A fuse link plugs into sprung jaws through two of these contacts, each carrying 250 A; the jaws need 6 ±0.2 mm of thickness, at least 25 mm of width and rounded edges, with the tip 44 mm outside the inner face of the end plate. That aluminium plate is 2 mm thick and has a slot of 25.2 x 6.2 mm with round ends, countersunk by 0.5 mm on the outside; the contact must stay tight in it when the jaws drag on its middle with 200 N across its width. Inside the plate, two copper strips 21 mm wide are welded to the flats from 6.5 to 11.5 mm behind the inner face, one contact of each pair also takes a small welded strap at 2.4 to 6 mm, and 400,000 contacts are needed a year.

Round-edged copper bar of 25 x 6 mm is already the section the jaws want, so the part is sawn to 55.5 mm and silver-plated for the contact. Its 142 mm² carry 1.8 A/mm².

It is held by its own metal. At each round edge a shoulder 7.6 mm across and 1.2 mm high is raised to bear on the plate's inner face. Once the plate is on, the edge is staked outwards into the countersink, flush with the outer face. A tapered nick beside each stake shows where its metal comes from: 0.9 mm deep inside, and only 0.35 mm outside.

The two ends bear about 23 mm apart. With the drag about 22 mm from the plate, each stake sees 200 x 22 / 23 = 191 N. The root ends flush with the strips' 5 mm lap.

The model, in OpenSCAD:

```openscad
// Blade. The shoulders' faces lie on z = 0.

$fn = 96;

LENGTH = 150;
BLADE_W = 25;
BLADE_T = 6;
LUG_SPAN = 62;
PLATE_T = 2;
SLOT_PLAY = 0.1;  // a side, round the blade
SLOT_SINK = 0.5;  // the slot's ends are countersunk for the stakes
ROOT_H = 11.5;
SHOULDER_D = 7.6;
SHOULDER_H = 1.2;
// depth and length of the metal that the staking tools push up
INNER_NICK = [0.9, 3.5];
OUTER_NICK = [0.35, 1.3];
EDGE_Y = (BLADE_W - BLADE_T) / 2;  // from the blade's middle to the centre of a round edge
SINK_R = BLADE_T / 2 + SLOT_PLAY + SLOT_SINK;
BLADE_L = (LENGTH - LUG_SPAN) / 2;

r = BLADE_T / 2;
eps = 0.01;

// The round-edged bar.
module blade_section() {
    hull()
        for (y = [-EDGE_Y, EDGE_Y])
            translate([0, y]) circle(r);
}

// A tapered cut round the outer half of the edge at +y, deepest at z;
// way is the direction in which it runs out.
module nick(size, z, way) {
    depth = size[0];
    length = size[1];
    translate([0, EDGE_Y, 0])
        rotate_extrude(angle = 180)
            polygon([
                [r - depth, z - way * eps],
                [r + eps, z - way * eps],
                [r + eps, z + way * length * (1 + eps / depth)],
                [r - depth, z]
            ]);
}

union() {
    difference() {
        translate([0, 0, -ROOT_H])
            linear_extrude(ROOT_H + BLADE_L) blade_section();
        for (side = [0, 1])
            mirror([0, side, 0]) {
                nick(INNER_NICK, -SHOULDER_H, -1);
                nick(OUTER_NICK, PLATE_T, 1);
            }
    }
    for (y = [-EDGE_Y, EDGE_Y])
        translate([0, y, 0]) {
            // shoulder
            translate([0, 0, -SHOULDER_H])
                cylinder(d = SHOULDER_D, h = SHOULDER_H);
            // stake, spread into the countersink
            translate([0, 0, PLATE_T - (SINK_R - r) - eps])
                cylinder(r1 = r - eps, r2 = SINK_R, h = SINK_R - r + eps);
        }
}
```
